- Job: hold a coaxial shield at up to 1 kV from an earthed sleeve, and close the gap between them as part of an ultra-high-vacuum wall.
- 1,200 needed a year.
- Each end sits in a Kovar cup, bore 14.3 mm and 3.5 mm deep, and is brazed there. From the vacuum-side end as datum, the first cup is earthed and the far one is live.
- The shield runs through on the axis, 9.65 mm across. Its studs, 11 mm over the tips, must pass through at assembly.
- Room air outside: at least 3 mm of bare surface between the cups. Overall length up to 15 mm.
- Loads: 445 N along the axis; 3.8 Nm of bending at the far cup.
- -196 to 450 C, after one furnace run near 840 C.

Alumina insulates, stays gas-tight and expands much like the Kovar cups. A plain ring with no undercut can be dry pressed, fired, and ground outside and on both ends.

The outside is 14.2 mm, which leaves 0.05 mm a side for metallising and filler. Both joints are on the outside, because the cups shrink more than the ceramic on cooling and so press on it. The braze bands stop 1.5 mm short of the ends, so each cup's wall can flex at its root.

Length is 3.5 + 4 + 3.5 = 11 mm, where the middle 4 mm is the bare surface asked for, with a third to spare. The 11.5 mm bore passes the studs with 0.25 mm a side and leaves a 1.35 mm wall. Bending gives 3,800 Nmm / 160 mm³ = 24 MPa, low for alumina. The outer edges have 0.15 mm chamfers against chipping.

The model, in CadQuery:

```python
"""Outer insulator. Vacuum face at z = 0. The bare bore passes over the studs."""

import cadquery as cq

CERAMIC_PLAY = 0.1
RING_L, RING_BORE, CERAMIC_EDGE = 11, 11.5, 0.15
SKIRT_BORE = 14.3
RING_D = SKIRT_BORE - CERAMIC_PLAY

# It is brazed on two outside bands that stop 1.5 short of its ends, so that each skirt can flex at its root
result = (
    cq.Workplane("XY")
    .circle(RING_D / 2)
    .extrude(-RING_L)
    .faces("<Z or >Z")
    .edges()
    .chamfer(CERAMIC_EDGE)
    .cut(cq.Workplane("XY").circle(RING_BORE / 2).extrude(-RING_L))
)
```
